Please design the gear on the motor shaft of a robot's first joint. It turns a hardened wheel with 75 teeth, module 1.5, 20° pressure angle, 14 mm wide, at 75 mm centre distance.

Distances count from the motor's mounting face along its shaft. The wheel lies from 22 to 36 mm. The shaft is 19 mm thick and 40 mm long, with a 6 mm key. Round it the motor's 95 mm centring collar stands out 3 mm from the mounting face. Other parts begin at 41 mm. The motor is fitted with your gear already on it, through a 44 mm hole.

The motor gives 4.8 N m steadily and 14 N m at peak, at up to 3,000 rpm, and reverses with every paint stroke. Grease surrounds the gears. Play shows up as a wavy stroke, so keep it small. We make 300 robots a year.

Centre distance and wheel fix the tooth count: 2 × 75 / 1.5 − 75 = 25. The tip diameter is 40.5 mm, which passes the 44 mm hole.

Peak tooth force is 14 N m / 18.75 mm = 750 N. Over 14 mm of contact that bends the root with about 750 / (14 × 1.5 × 0.34) = 105 MPa, which is modest. Constant reversing wears the flanks instead, so the teeth are hobbed in 16MnCr5 and case-hardened. They are thinned by only 0.08 mm for play.

The toothed part runs from 20 to 38 mm and overlaps the wheel by 2 mm at each end, so small errors along the shaft don't matter. Towards the motor follows a 32 mm hub. It is smaller than the 33.75 mm root circle, so the hob runs out freely over it. The hub stays soft and takes an M5 set screw, which holds the gear along the shaft. The key carries the torque.

CAD program (build123d, mm):

```python
"""Pinion. Z runs along the shaft towards the motor, whose mounting face lies at Z = 160; 20 mm from that face is Z = 140."""

import math
from collections import namedtuple
from build123d import *

LEAD = 0.5  # lead-in chamfer
PITCH = {3: 0.5, 4: 0.7, 5: 0.8, 6: 1, 8: 1.25, 10: 1.5, 12: 1.75, 16: 2, 24: 3, 36: 1.5}
TAP_DRILL = {3: 2.5, 4: 3.3, 5: 4.2, 6: 5, 8: 6.8, 10: 8.5, 12: 10.2, 16: 14, 24: 21, 36: 34.5}
DRILL_POINT = 140
MODULE = 1.5
PINION_TEETH = 25
BACKLASH = 0.08
PINION_FROM = 122
PINION_TO = 140
PINION_HUB = (32, 156)
Servo = namedtuple("Servo", "watts square pilot pcd screw flange shaft reach key stator brake encoder grams")
SERVO_1500 = Servo(1500, 100, 95, 115, 8, 10, 19, 40, 6, 118, 35, 30, 5600)
MIDDLE = (0, 0)


def spot(way, u, v, h):
    return Vector({"x": (h, u, v), "y": (u, h, v), "z": (u, v, h)}[way[-1]])


def sense(way):
    return -1 if way[0] == "-" else 1


def stand(way, at, h):
    """The place at (u, v, h) whose z points that way."""
    return Plane(spot(way, *at, h), spot(way, 1, 0, 0), spot(way, 0, 0, sense(way))).location


def polar(r, angle, at=MIDDLE):
    return at[0] + r * math.cos(math.radians(angle)), at[1] + r * math.sin(math.radians(angle))


def normals(circles):
    """The outward angle of the tangent that leaves each circle for the next."""
    return [math.atan2(b[1] - a[1], b[0] - a[0]) - math.acos(max(-1, min(1, (a[2] - b[2]) / math.dist(a[:2], b[:2]))))
            for a, b in zip(circles, circles[1:] + circles[:1])]


def inset(circles, by, least=3):
    """The outline moved inward; corners keep a radius."""
    if len(circles) == 1:
        return [(*circles[0][:2], circles[0][2] - by)]
    out, angles = [], normals(circles)
    for (u, v, r), a, b in zip(circles, angles[-1:] + angles, angles):
        short = max(min(least, r) - (r - by), 0) if r > 0 else 0
        slide = short / (1 + math.cos(a - b)) if short else 0
        out.append((u - slide * (math.cos(a) + math.cos(b)), v - slide * (math.sin(a) + math.sin(b)), r - by + short))
    return out


def arcs(circles):
    """Start, middle and end of the arc on each circle."""
    angles = normals(circles)
    for (u, v, r), a, b in zip(circles, angles[-1:] + angles, angles):
        sweep = (b - a) % math.tau if r > 0 else -((a - b) % math.tau)
        yield [(u + r * math.cos(t), v + r * math.sin(t)) for t in (a, a + sweep / 2, a + sweep)]


def band(way, circles, h):
    if len(circles) == 1:
        return Wire([Edge.make_circle(circles[0][2], Plane(stand(way, circles[0][:2], h)))])
    bends, edges = [[spot(way, *p, h) for p in arc] for arc in arcs(circles)], []
    for bend, following in zip(bends, bends[1:] + bends[:1]):
        straight = (following[0] - bend[2]).length > 0.01
        edges.append(Edge.make_three_point_arc(*bend[:2], bend[2] if straight else following[0]))
        if straight:
            edges.append(Edge.make_line(bend[2], following[0]))
    return Wire(edges)


def prism(way, circles, start, end):
    return Solid.extrude(Face(band(way, circles, start)), spot(way, 0, 0, end - start))


def turned(way, at, profile):
    """A revolve of (radius, height) points; a third number rounds that corner."""
    points = [spot(way, at[0] + p[0], at[1], p[1]) for p in profile]
    face = Face(Wire.make_polygon(points))
    for point, p in zip(points, profile):
        if len(p) > 2:
            face = face.fillet_2d(p[2], [min(face.vertices(), key=lambda v: (Vector(v) - point).length)])
    return Solid.revolve(face, 360, Axis(spot(way, *at, 0), spot(way, 0, 0, 1)))


def block(x0, x1, y0, y1, z0, z1):
    return Solid.make_box(abs(x1 - x0), abs(y1 - y0), abs(z1 - z0), Plane((min(x0, x1), min(y0, y1), min(z0, z1))))


def remove(*solids):
    add(list(solids), mode=Mode.SUBTRACT)


Round = namedtuple("Round", "way at outside inside")


def contour(steps, outward, chamfer=LEAD):
    """The (radius, height) points of stepped diameters, with a chamfer on every edge that stands out. A fourth and fifth number give a step's own chamfers."""
    points = []
    for k, (d, start, end, *own) in enumerate(steps):
        for h, other, along, size in ((start, k - 1, 1, own[0] if own else chamfer), (end, k + 1, -1, own[1] if own else chamfer)):
            rise = outward * (d - steps[other][0]) / 2 if 0 <= other < len(steps) else 99
            size = min(size, rise / 2) if d else 0
            points += [(d / 2 - outward * size, h), (d / 2, h + along * size)][::along] if size > 0 else [(d / 2, h)]
    return points


def lathe(shape):
    inside = shape.inside or [(0, shape.outside[0][1], shape.outside[-1][2])]
    points = contour(shape.outside, 1) + contour(inside, -1)[::-1]
    keep = [p for p, a, b in zip(points, points[-1:] + points, points[1:] + points[:1]) if not (p[0] == a[0] == b[0] == 0)]
    return turned(shape.way, shape.at, keep)


Seat = namedtuple("Seat", "name way outline top bottom")
Groove = namedtuple("Groove", "name way outline wide top bottom")
Bore = namedtuple("Bore", "name way at d top bottom fit", defaults=[False])
Spigot = namedtuple("Spigot", "name way at d top bottom rough")
Holes = namedtuple("Holes", "name way at d top bottom kind", defaults=["through"])  # through, blind, flat, ream, tap, tap through


def drilled_depth(holes):
    """How far the full diameter of the drill goes."""
    return abs(holes.top - holes.bottom) + {"tap": 3 * PITCH.get(holes.d, 0), "ream": 2}.get(holes.kind, 0)


def machine(cuts):
    """Cuts seats, bores and holes into the piece that is being built."""
    for cut in cuts:
        deep = abs(cut.top - cut.bottom)
        if isinstance(cut, Seat):
            remove(prism(cut.way, cut.outline, cut.bottom, cut.top))
            continue
        if isinstance(cut, Groove):
            remove(prism(cut.way, cut.outline, cut.bottom, cut.top) - prism(cut.way, inset(cut.outline, cut.wide), cut.bottom, cut.top))
            continue
        if isinstance(cut, Spigot):
            edge = cut.top - sense(cut.way) * LEAD
            remove(turned(cut.way, cut.at, [(cut.d / 2 - LEAD, cut.top), (cut.rough / 2, cut.top), (cut.rough / 2, cut.bottom), (cut.d / 2, cut.bottom), (cut.d / 2, edge)]))
            continue
        r, cone = cut.d / 2, 1 / math.tan(math.radians(DRILL_POINT / 2))
        if isinstance(cut, Bore):
            mouth = [(r + LEAD, 0), (r, -LEAD)] if cut.fit else [(r, 0)]
            profile = [(0, 0), *mouth, (r, -deep), (0, -deep)]
        elif cut.kind in ("tap", "ream"):
            pilot, full = (TAP_DRILL[cut.d] if cut.kind == "tap" else cut.d - 0.2) / 2, drilled_depth(cut)
            profile = [(0, 0), (r, 0), (r, -deep), (pilot, -deep), (pilot, -full), (0, -full - pilot * cone)]
        else:
            profile = [(0, 0), (r, 0), (r, -deep), (0, -deep - r * cone * (cut.kind == "blind"))]
        tool = turned("z", MIDDLE, profile)
        remove(*[tool.moved(stand(cut.way, at, cut.top)) for at in ([cut.at] if isinstance(cut, Bore) else cut.at)])


def teeth(count, start, end):
    """An involute spur gear, 20 degrees, with a tooth on +X."""
    pitch_r = MODULE * count / 2
    base_r, tip_r, root_r = pitch_r * math.cos(math.radians(20)), pitch_r + MODULE, pitch_r - 1.25 * MODULE
    involute = lambda r: math.tan(math.acos(min(base_r / r, 1))) - math.acos(min(base_r / r, 1))
    half = lambda r: math.degrees((math.pi * MODULE / 2 - BACKLASH) / (2 * pitch_r) + involute(pitch_r) - involute(r))
    form_r = root_r + 0.35 * MODULE
    flank = [(r, half(r)) for r in (form_r + (tip_r - form_r) * k / 4 for k in range(5))]
    foot = min(half(form_r) + math.degrees(0.25 * MODULE / root_r), 170 / count)
    edges = []
    for k in range(count):
        at = lambda r, a: Vector(*polar(r, 360 * k / count + a), start)
        edges += [Edge.make_line(at(root_r, -foot), at(form_r, -half(form_r))), Edge.make_spline([at(r, -a) for r, a in flank]),
                  Edge.make_three_point_arc(at(tip_r, -half(tip_r)), at(tip_r, 0), at(tip_r, half(tip_r))),
                  Edge.make_spline([at(r, a) for r, a in flank[::-1]]), Edge.make_line(at(form_r, half(form_r)), at(root_r, foot)),
                  Edge.make_three_point_arc(at(root_r, foot), at(root_r, 180 / count), at(root_r, 360 / count - foot))]
    return Solid.extrude(Face(Wire(edges)), Vector(0, 0, end - start))


def keyway(servo, start, end):
    """DIN 6885 keyway on +X."""
    return block(0, keyway_top(servo), -servo.key / 2, servo.key / 2, start, end)


def keyway_top(servo):
    return servo.shaft / 2 + {6: 2.8, 5: 2.3, 3: 1.4}[servo.key]


PINION = Round("z", MIDDLE, [(MODULE * (PINION_TEETH + 2), PINION_FROM, PINION_TO, 0, 0), (PINION_HUB[0], PINION_TO, PINION_HUB[1])], [(SERVO_1500.shaft, PINION_FROM, PINION_HUB[1])])
PINION_SET_Z = (PINION_TO + PINION_HUB[1]) / 2
PINION_CUTS = [Holes("set screw", "+y", [(0, PINION_SET_Z)], 5, PINION_HUB[0] / 2, 7, "tap through")]

with BuildPart() as pinion:
    add(lathe(Round("z", MIDDLE, [(PINION_HUB[0], PINION_FROM, PINION_HUB[1], 0, LEAD)], None)))
    add(teeth(PINION_TEETH, PINION_FROM, PINION_TO))
    remove(turned("z", MIDDLE, [(0, PINION_FROM), *contour(PINION.inside, -1), (0, PINION_HUB[1])]), keyway(SERVO_1500, PINION_FROM, PINION_HUB[1]))
    machine(PINION_CUTS)

result = pinion.part
```
